- Closes the gap between the ground and the steel deflector behind a brush mower's cutter, so that stones and cuttings stay low.
- Datum: the deflector's lower edge, at mid-width. Its rear face is 655 mm wide over the bends at its sides, and flat over the middle 643.
- That edge rides 20 mm above the ground at the lowest cut and 110 at the highest.
- Four M6 screws hold the flap: x ±95 and ±285, 20 mm above the edge.
- A steel strip, 640 mm wide, presses on it from 8 to 32 mm above the edge.
- The knives' circle comes to 94 mm ahead of the deflector's rear face.
- It must give way over stumps in both directions and spring back.
- Sun, frost, wet grass, some petrol splashes.
- 600 a year.

It has to bend over stumps for years outdoors, which asks for rubber. EPDM stands sun and frost well; it swells in petrol, but splashes dry off and the piece is cheap to replace.

The flap is a plain strip, 640 × 122 × 4 mm. It hangs 90 mm below the deflector, so 20 mm remain to the ground at the highest cut. Its top edge is level with the clamping strip's. From the strip's lower edge 98 mm hang free to bend rearward.

A flap that hangs only 14 mm clears the ground even at the lowest cut, but closes the gap only at low cuts: at the highest, 96 mm stay open below it, and stones can fly out there. Much longer than 90 mm it can't be: when it folds forward in reverse it ends 4 mm short of the knives' circle. The price is that it trails on the ground whenever the deflector's edge is lower than 90 mm, and wears sooner.

Four 6.6 mm holes take the screws, 12 mm from the top edge; the strip spreads their pressure so the rubber doesn't tear there. Corners are rounded to 4 mm. A steel-rule die cuts outline and holes in one stroke, and is cheap enough for 600 pieces.

The part in CadQuery (millimetres):

```python
"""Rear flap, drawn where it stands on the machine set to cut at 110 mm: x to the left, y to the rear, z up from the ground.

The brief's datum, on the deflector's rear face, is at (0, 392, 100).
"""

import cadquery as cq

CLEAR = {3: 3.4, 4: 4.5, 5: 5.5, 6: 6.6, 8: 9, 10: 11, 12: 13}  # clearance holes by thread
CUT_HEIGHT = 110
DECK_T = 4
DECK_HALF = 332
DECK_Y = (-461, 322)
FLAP_T = 4
SKIRT_Z = CUT_HEIGHT - 10
DEFLECTOR_Y = DECK_Y[1] + 70

FLAP_SCREWS = [(x, SKIRT_Z + 20) for x in (-285, -95, 95, 285)]

half = DECK_HALF - DECK_T - 8
low = SKIRT_Z - 90  # closes the gap at high cuts too; folded forward, it stays clear of the knives
high = SKIRT_Z + 32

flap = (
    cq.Workplane("XZ", origin=(0, DEFLECTOR_Y, 0))
    .moveTo(0, (low + high) / 2)
    .rect(2 * half, high - low)
    .extrude(-FLAP_T)
    .edges("|Y")
    .fillet(4)
    .pushPoints(FLAP_SCREWS)
    .hole(CLEAR[6])
)

result = flap
```
